Job: hold down the plastic base cover of a medical cart without a screw showing on top.

The cover is 3 mm ABS, and its flat underside lies 55 mm above the top of a 10 mm steel chassis plate. At eight places the plate has an 8 mm hole, through which an M5 × 20 screw with a 15 mm washer comes up from below. The holes are wide because cover and frame may be out of line by 1.5 mm. The part must bridge the gap, give the screw a hold, and leave the cover's outside unbroken.

The cover weighs under 2 kg and gets the odd knock from a shoe. Mains supplies stand close by, so any plastic must be flame-retardant to V0. Eight a cart makes 1600 a year.

A post that must not show has to be glued to the cover, so it is the same plastic, ABS V0, which bonds well to it. A moulded boss would need a tool; a plain turned rod, tapped at one end, does not.

Its length is the gap, 55 mm. The diameter of 24 mm gives 452 mm² of glue face. It also leaves a broad ring that bears on the steel round the 8 mm hole, even when it stands 1.5 mm to one side.

The screw uses 10 mm of its length in the plate, so 10 mm enters the boss: two diameters, enough in plastic for a light cover. The M5 thread is 18 mm deep, so the screw can't bottom. The free end has a 0.5 mm chamfer; the glued end stays square.

CAD program (CadQuery, mm):

```python
"""Deck boss, drawn upside down: z = 0 is the end glued to the cover, and the tapped end at z = 55 stands on the chassis plate."""

import math
import cadquery as cq

DECK_Z = 208
DECK_WALL = 3
CHASSIS_Z = 140
CHASSIS_T = 10
BOSS_D = 24
BOSS_L = 18
FLOOR_Z = CHASSIS_Z + CHASSIS_T

TAP = 5
PITCH = 0.8
POINT = math.tan(math.radians(20))  # of a carbide drill

DECK_BOSS_L = DECK_Z - DECK_WALL - FLOOR_Z

# glued behind a cover, so that no screw shows
boss = cq.Workplane("XY").circle(BOSS_D / 2).extrude(DECK_BOSS_L).faces(">Z").edges().chamfer(0.5)

r = (TAP - PITCH) / 2
depth = BOSS_L + 2 * PITCH
tapped_hole = (
    cq.Workplane("XZ", origin=(0, 0, DECK_BOSS_L))
    .polyline([
        (0, 0),
        (TAP / 2, 0),
        (TAP / 2, -BOSS_L),
        (r, -BOSS_L),
        (r, -depth),
        (0, -depth - r * POINT),
    ])
    .close()
    .revolve(360, (0, 0, 0), (0, 1, 0))
)

result = boss.cut(tapped_hole)
```
